A flooded thruster's rotor turns on this shaft at up to 3,000 rpm. Lengths run from the outer face of the rotor's plastic end plate toward the bearings.
- End plate: moulded round the shaft from 0 to 9.15; free room beyond its outer face for 4 mm, 8 across.
- Bushes: bore 4.02 as fitted, at 9.65 to 15.65 and 47.25 to 53.25.
- Thrust washers: bore 4.1, one against each bush.
- Collar: bore 4.0, from 53.95 to 58.95, with an M2.5 set screw at 56.45, fitted with thread locker. It must stay on if the screw works slack.
- Load: 25 N astern, pulling the end plate away from the bearings; ahead, the plate bears directly. Drive torque bypasses the shaft.
- Sea water with sand, always wet.
- 10,000 a year.

Sea water and stainless neighbours point to 316. Heading from wire forms the head without turning away a whole bar, which pays at 10,000 a year.

The head, 6 mm across and 1.4 thick, sits outside the end plate and takes the pull astern: 25 N on 11 mm² is 2.2 MPa on the plastic. Above it a knurled seat, 4.25 mm across and 8.5 long, keeps the plate from turning.

The journal is ground to 3.95 mm, for 0.07 mm of play in the bushes, enough for a film of water. It runs on to 59.5 mm, just past the collar.

The set screw bears on a flat 0.4 mm deep and 3.4 long. The flat stops short of the shaft's end, so a slack screw still meets a step and keeps the collar on. The step is only 0.4 mm high: at a pitch of 0.45 mm, a screw that backs out by nearly one turn clears it and frees the collar. The thread locker has to keep it from turning that far.

The model, in FreeCAD:

```python
"""Shaft. The flat stops short of the end, so that a slack set screw still keeps the collar on.

The shaft is drawn from the end plate's outer face; names ending in _Z are heights from the thruster's datum, 17 mm outside that face.
"""

import FreeCAD as App
import Part
from FreeCAD import Vector

TUBE_TOP_Z = 69.5
PLATE_Z = 21
PLATE_HUB_DROP = 4
SHAFT_D, SHAFT_SEAT_D, SHAFT_SEAT_LENGTH, SHAFT_LENGTH = 3.95, 4.25, 8.5, 59.5  # the seat is knurled
SHAFT_HEAD_D, SHAFT_HEAD = 6, 1.4  # takes the reverse thrust
FLAT_DEPTH, FLAT_LENGTH, CHAMFER = 0.4, 3.4, 0.3
BUSH_FLANGE = 0.75
WASHER = 0.5
END_PLAY = 0.2
COLLAR_LENGTH = 5
UPPER_WASHER_Z = TUBE_TOP_Z + BUSH_FLANGE
SHAFT_Z, COLLAR_Z = PLATE_Z - PLATE_HUB_DROP, UPPER_WASHER_Z + WASHER + END_PLAY
COLLAR_MID_Z = COLLAR_Z + COLLAR_LENGTH / 2


def turned(*outline):
    """A body of revolution about z from its (radius, z) corners."""
    points = [Vector(x, 0, z) for x, z in outline]
    profile = Part.Face(Part.makePolygon(points + points[:1]))
    return profile.revolve(Vector(0, 0, 0), Vector(0, 0, 1), 360)


def shaft_head():
    r = SHAFT_HEAD_D / 2
    return [(0, -SHAFT_HEAD), (r - CHAMFER, -SHAFT_HEAD), (r, CHAMFER - SHAFT_HEAD), (r, -CHAMFER / 2), (r - CHAMFER / 2, 0)]


r, seat = SHAFT_D / 2, SHAFT_SEAT_D / 2
shaft = turned(*shaft_head(), (seat, 0), (seat, SHAFT_SEAT_LENGTH - CHAMFER), (r, SHAFT_SEAT_LENGTH),
               (r, SHAFT_LENGTH - CHAMFER), (r - CHAMFER, SHAFT_LENGTH), (0, SHAFT_LENGTH))
flat = Part.makeBox(2, 2 * SHAFT_D, FLAT_LENGTH,
                    Vector(r - FLAT_DEPTH, -SHAFT_D, COLLAR_MID_Z - SHAFT_Z - FLAT_LENGTH / 2))

result = shaft.cut(flat)
Part.show(result)
```
